Between the two halves of a robot's main link runs a square tube that serves as a cable duct. Please design the end piece by which it is held to each half; with two on a robot that makes 600 a year.

Take the tube's axis as datum. The tube is mild steel, 64 mm square with a 4 mm wall. Each link half offers a flat milled pad, 66 mm along the link and 104 across it, with an opening of 46 x 58 in its middle, the 46 along the link. Two cables of 19 mm and two of 7 pass through and must not meet a sharp corner. The link's joints carry the robot's loads, so the duct bears only itself and its cables. It has to come off for service from the front or rear. The air is dusty and damp.

With so little load, a flat plate welded to the tube's end is enough. I cut it by laser from 4 mm S235, the same steel and thickness as the tube's wall, so the two weld evenly.

The plate is 66 x 100 mm. Along the link it has only 1 mm beside the tube, so the fillets that count lie on the other two sides, where 18 mm stands out. There I put four 6.6 mm holes, at 46 x 86, for M6 screws. Their heads begin 38 mm from the axis and the tube ends at 32, which leaves 6 mm for the fillet. All four can be reached from front and rear.

The window is 46 x 52, within the pad's opening, and its corners have a radius of 10 so that no cable lies in a notch. It stands 5 mm inside the tube's bore along the link and 2 mm across it, so on square rims, as the laser leaves them, the cables could rest on a sharp edge and chafe through. Both rims are therefore rounded to a radius of 1.5 mm all the way round, which leaves 1 mm of flat between them. This is done before the plate is welded on, because the tube then hides one of them. Along the link the pad's opening is no wider than the window, so its own milled rim lies bare beside the rounding; I ask the designer of the link halves to round that rim to 1.5 mm too. A shim laid between plate and pad, to make up the duct's length, must not have the plate's own window, or its thin square edge would lie bare to the cables: it needs one of 49 x 55 with corners of 11.5, which keeps that edge back where the plate's rounding ends.

CAD program (FreeCAD, mm):

```python
"""Crossbar flange."""

import FreeCAD as App
import Part
from FreeCAD import Vector

CLEARANCE = {3: 3.4, 4: 4.5, 5: 5.5, 6: 6.6, 8: 9, 10: 11, 12: 13.5, 16: 17.5, 20: 22, 24: 25}


def grid(a, b, x=0, y=0):
    return [(x + i * a / 2, y + j * b / 2) for i in (1, -1) for j in (1, -1)]


BAR_FLANGE = (66, 100, 4)
BAR_SCREWS = (46, 86)
BAR_WINDOW = (46, 52)
WINDOW_RIM = 1.5  # radius of the window's rims, on which the cables can rest


def rounded_box(wide, high, corner, thick, x=0, y=0):
    """Box centred on (x, y), with its upright edges rounded."""
    box = Part.makeBox(wide, high, thick, Vector(x - wide / 2, y - high / 2, 0))
    return box.makeFillet(corner, [e for e in box.Edges if e.BoundBox.ZLength > thick / 2])


def plate(size, corner, thick, holes=(), windows=()):
    """Cut from sheet: holes are (x, y, diameter), windows (x, y, wide, high, corner)."""
    cuts = [Part.makeCylinder(d / 2, thick, Vector(x, y, 0)) for x, y, d in holes]
    cuts += [rounded_box(*window, thick, x, y) for x, y, *window in windows]
    return rounded_box(*size, corner, thick).cut(cuts)


BAR_PLATE = dict(size=BAR_FLANGE[:2], corner=4, thick=BAR_FLANGE[2], holes=[(*p, CLEARANCE[6]) for p in grid(BAR_SCREWS[0], BAR_SCREWS[1])], windows=[(0, 0, *BAR_WINDOW, 10)])

flange = plate(**BAR_PLATE)
rims = [
    e for e in flange.Edges
    if e.BoundBox.ZLength < 0.1
    and abs(e.CenterOfMass.x) < BAR_WINDOW[0] / 2 + 0.1
    and abs(e.CenterOfMass.y) < BAR_WINDOW[1] / 2 + 0.1
]
flange = flange.makeFillet(WINDOW_RIM, rims)  # before the plate is welded on

result = flange
Part.show(result)
```
